- One of four swinging feet on which a pool cleaner walks. Pressed down, it folds backward and pushes the cleaner on.
- Datum: the pivot axis, with y rearward and z up.
- Pivots on plastic pins up to 6.6 mm in diameter, between cheeks 26.2 mm apart.
- Posts of 3.6 mm stand on both cheeks, 9.6 mm from the pivot and 20° above the rearward line. They must limit the swing to 22°.
- Carries a soft shoe, 25 mm wide, with sockets of 4 and 2.8 mm, 9.5 apart and undercut at 3.8 depth. Its seat is centred at y = 10.5, z = −18.7 and falls 7° to the rear. It touches the floor at y = 19, and as far back as 22 when fully folded.
- A return spring round the pivot, 9.9 mm outside and 12.9 wide, enters from the rear. One 1.3 mm leg must bear on the foot, up to 54 N mm.
- Worst floor load 25 N. Gritty water, no grease.
- 80,000 a year.

The foot is at once bearing, stop and spring housing, so one acetal moulding does all three and slides wet on the plastic pins. It is 25.6 mm wide, which leaves 0.6 mm between the cheeks, and its pivot hole is 6.9 mm.

A curved slot through both side walls runs over the posts, and its two ends are the stops. At full fold 25 N on 22 mm, less the spring, leaves (550 − 54) / 9.6 = 52 N. Each post takes 26 N, which on 2.5 × 3.6 mm of wall is 2.9 MPa.

The body is hollow and open to the rear, with walls of about 2.5 mm, so the spring slides in from there. A grooved rib under the coil seats the leg and keeps the spring central.

Two barbed posts of different size hold the shoe, so it fits only one way round and comes off when worn. The mould parts on the centre plane, and a slide forms the hollow.

CAD program (build123d, mm):

```python
"""Foot. About its pivot."""

import math
from build123d import *

DRAFT = 0.7
WALL = 2.5
PLAY = 0.3
FOOT_W = 25.6
FOOT_R = 14.5
FOOT_SWING = 22
FOOT_PIN = 6.5
STOP_R, STOP_D, STOP_ANGLE = 9.6, 3.6, 20
FOOT_COIL = 4.3
FOOT_WIRE = 1.3
FOOT_TURNS = 8
SOLE_AT = (10.5, -18.7)
SOLE_TILT = -7
SOLE_L = 24
SHOE_POSTS, POST_NECK = ((-3, 4), (6.5, 2.8)), 3.8  # place along the sole and diameter; length up to the barb


def polar(r, angle, about=(0, 0)):
    return about[0] + r * math.cos(math.radians(angle)), about[1] + r * math.sin(math.radians(angle))


def tan(angle):
    return math.tan(math.radians(angle))


SIDE = Plane.YZ  # sketches in (y, z), extruded along +x
FRONT = Plane.XZ  # sketches in (x, z), extruded along -y


def outline(points, inset=0.0):
    """A closed outline through corners (u, v) or (u, v, radius), anticlockwise, moved inward by inset."""
    ends = []
    for before, corner, after in zip([points[-1], *points], points, [*points[1:], points[0]]):
        p = Vector(corner[:2])
        a, b = (p - Vector(before[:2])).normalized(), (Vector(after[:2]) - p).normalized()
        turn = math.atan2(a.cross(b).Z, a.dot(b))
        inward = Vector(-a.Y - b.Y, a.X + b.X).normalized()
        p += inward * (inset / math.cos(turn / 2))
        r = max(corner[2] - math.copysign(1, turn) * inset, 0.2) if len(corner) > 2 and corner[2] else 0
        reach = r * abs(math.tan(turn / 2))
        ends.append((p - a * reach, p + inward * math.copysign(r / math.cos(turn / 2) - r, turn), p + b * reach, r))
    edges = []
    for (start, middle, end, r), following in zip(ends, [*ends[1:], ends[0]]):
        edges += [Edge.make_three_point_arc(start, middle, end)] if r else []
        edges.append(Edge.make_line(end, following[0]))
    return Wire(edges)


def rect(u0, u1, v0, v1, r=0.0):
    (u0, u1), (v0, v1) = sorted((u0, u1)), sorted((v0, v1))
    return [(u0, v0, r), (u1, v0, r), (u1, v1, r), (u0, v1, r)]


def drafted(points, start, end, draft=DRAFT, on=Plane.XY, inset=0.0):
    """The outline drawn from level start to level end, narrowing by the draft."""
    return Solid.make_loft([on.offset(start).location * outline(points, inset), on.offset(end).location * outline(points, inset + abs(end - start) * tan(draft))], True)


def tapered(at, d, start, end, draft=DRAFT, on=Plane.XY):
    """A round post of diameter d at level start, narrowing by the draft to level end."""
    base = Plane(on.from_local_coords((*at, start)), on.x_dir, on.z_dir * math.copysign(1, end - start))
    height = abs(end - start)
    return Solid.make_cone(d / 2, d / 2 - height * tan(draft), height, base) if draft else Solid.make_cylinder(d / 2, height, base)


def pad(points, *sizes, mode=Mode.ADD, **words):
    """Adds a drafted outline, or a list of them, to the part in hand."""
    add([drafted(p, *sizes, **words) for p in (points if isinstance(points[0], list) else [points])], mode=mode)


def boss(at, d, start, end, draft=DRAFT, on=Plane.XY, mode=Mode.ADD):
    """Adds a post, or a pattern of them, to the part in hand."""
    add([tapered(p, d, start, end, draft, on) for p in (at if isinstance(at, list) else [at])], mode=mode)


def bore(at, d, start, end, draft=0, on=Plane.XY):
    boss(at, d, start, end, draft, on, Mode.SUBTRACT)


def on_sole(along, up=0.0):
    """A place (y, z) on the foot, from the middle of its sole."""
    return polar(up, SOLE_TILT + 90, polar(along, SOLE_TILT, SOLE_AT))


SOLE = Plane((0, *SOLE_AT), (1, 0, 0), (0, *polar(1, SOLE_TILT + 90)))
FOOT_OUTLINE = [on_sole(-SOLE_L / 2), on_sole(SOLE_L / 2), (15, FOOT_R, 13), (-16.5, FOOT_R, 14), (-16.5, -6.5, 13)]
FOOT_LEG = 11.5  # the spring's leg in the foot


def foot_room(reach=48):
    """The hollow of the foot, open to the rear."""
    section = [on_sole(-SOLE_L / 2 + 0.8, WALL), on_sole(reach, WALL), (reach + 6, FOOT_R - 2), (-14, FOOT_R - 2.8, 11), (-14, -5.3, 10)]
    half = FOOT_W / 2 - WALL
    with BuildPart() as room:
        pad(section, -half - 1, half + 1, 0, SIDE)
        add(drafted(rect(-half + 0.3, half - 0.3, -40, 40), 20, -60, -0.6, FRONT), mode=Mode.INTERSECT)
        # A grooved rib seats the spring's leg and keeps the coil in the middle of the pin
        x, seat = FOOT_COIL_W / 2, FOOT_COIL + FOOT_WIRE / 2
        add(drafted(rect(x - 2.4, x + 2.4, -30, -7), 20, seat - 2, DRAFT, FRONT) - drafted(rect(x - 0.9, x + 0.9, -31, -6), seat, 0, 0, FRONT), mode=Mode.SUBTRACT)
    return room.part


STOP_LEG = STOP_ANGLE - math.degrees(math.asin((FOOT_COIL + FOOT_WIRE / 2 + STOP_D / 2 - 0.07) / STOP_R))  # direction of the leg under the stop post
FOOT_SPRING = (FOOT_COIL, FOOT_WIRE, FOOT_TURNS, 90 - STOP_LEG, (10, FOOT_LEG))
FOOT_COIL_W = (FOOT_TURNS + FOOT_SPRING[3] / 360) * (FOOT_WIRE + 0.1)

with BuildPart() as foot:
    for way in (-1, 1):
        pad(FOOT_OUTLINE, 0, way * FOOT_W / 2, 0.6, SIDE)
    fillet([e for e in foot.edges() if abs(e.center().X) > FOOT_W / 2 - 0.01 and e.center().Z > SOLE_AT[1] + 1], 1.5)
    boss((0, 0), 3, FOOT_R + 1, FOOT_R + 2.4, 0, FRONT)  # gate mark
    add(foot_room(), mode=Mode.SUBTRACT)
    bore((0, 0), FOOT_PIN + 0.1 + PLAY, -FOOT_W, FOOT_W, 0, SIDE)
    for at, d in (((-8.2, 6.2), 5), ((-11, -2), 2.8)):
        bore(at, d, -FOOT_W, FOOT_W, 0, SIDE)
    # The ends of this slot are the foot's two stops
    spare = math.degrees(0.15 / STOP_R)
    with BuildSketch(SIDE):
        SlotArc(Edge.make_circle(STOP_R, start_angle=STOP_ANGLE - FOOT_SWING + spare, end_angle=STOP_ANGLE - spare), STOP_D + 0.3)
    extrude(amount=FOOT_W, both=True, mode=Mode.SUBTRACT)
    for along, d in SHOE_POSTS:
        boss((0, along), d, 0.5, -POST_NECK, 0, SOLE)
        boss((0, along), d + 0.8, -POST_NECK, -6, 18, SOLE)

result = foot.part
```
